The lower cover of a milk cabinet is a wide skirt with a narrower panel joined above it, and it is lifted off by hand for service. Boots and buckets knock the skirt's upper edge. Please strengthen that edge from the outside. The skirt is stainless sheet 1.5 mm thick, 1,058 mm wide over its folded sides, whose bends have an outside radius of 3 mm. The datum is the middle of its upper edge; the panel above starts there and lies in the same plane, so stay below it. Keep the cover light and easy to wipe. Milk, detergent and hose water reach it every day. One per station, 1,000 a year.

A flat strip is all that this takes: 304 stainless, 1.5 mm, like the skirt, so the two weld without burning through and the edge becomes 3 mm thick.

It is 1,050 mm long. That stops 4 mm short of each side, just before the skirt's bends begin, so the strip lies flat over its whole length. At 25 mm it is high enough to stiffen the edge and weighs about 0.3 kg. Its top is level with the skirt's, clear of the panel above.

The strip is laser-cut as a plain rectangle with no holes. It has to be welded closed along its edges, or milk will creep in behind it.

CAD program (build123d, mm):

```python
"""Skirt band."""

import math
from build123d import *

def facing(y):
    """Sketch in x, z; grows toward -y, outward from the skirt's front."""
    return Plane.XZ.offset(-y)


def rect(u0, u1, v0, v1, r=0):
    corners = [(u0, v0), (u1, v0), (u1, v1), (u0, v1)]
    return [(*corner, r) for corner in corners] if r else corners


SKIN_T = 1.5
SKIRT_W = 1058
SKIRT_BAND_H = 25


def outline(points, closed=True):
    """A wire through points; a corner given as (u, v, radius) is rounded."""
    return rounded([Vector(p[0], p[1]) for p in points], [p[2] if len(p) > 2 else 0 for p in points], closed)


def rounded(corners, radii, closed):
    stops = []
    for k, (corner, radius) in enumerate(zip(corners, radii)):
        if not radius:
            stops.append((corner, None, corner))
            continue
        back, on = (corners[k - 1] - corner).normalized(), (corners[(k + 1) % len(corners)] - corner).normalized()
        half = math.acos(back.dot(on)) / 2
        reach, crown = radius / math.tan(half), radius / math.sin(half) - radius
        stops.append((corner + back * reach, corner + (back + on).normalized() * crown, corner + on * reach))
    edges = []
    for k, (first, crown, last) in enumerate(stops):
        if crown is not None:
            edges.append(Edge.make_three_point_arc(first, crown, last))
        following = stops[(k + 1) % len(stops)][0]
        if (closed or k + 1 < len(stops)) and (following - last).length > 1e-6:
            edges.append(Edge.make_line(last, following))
    return Wire(edges)


def plate(plane, points, thickness, mode=Mode.ADD):
    """An outline on a plane, extruded along its normal."""
    with BuildSketch(plane) as sketch:
        add(Face(outline(points)))
    extrude(sketch.sketch, amount=abs(thickness), dir=plane.z_dir * math.copysign(1, thickness), mode=mode)


def built(feature, *sizes):
    """A piece that is one feature."""
    with BuildPart() as piece:
        feature(*sizes)
    return piece.part


result = built(plate, facing(0), rect(-SKIRT_W / 2 + 4, SKIRT_W / 2 - 4, -SKIRT_BAND_H, 0), SKIN_T)
```
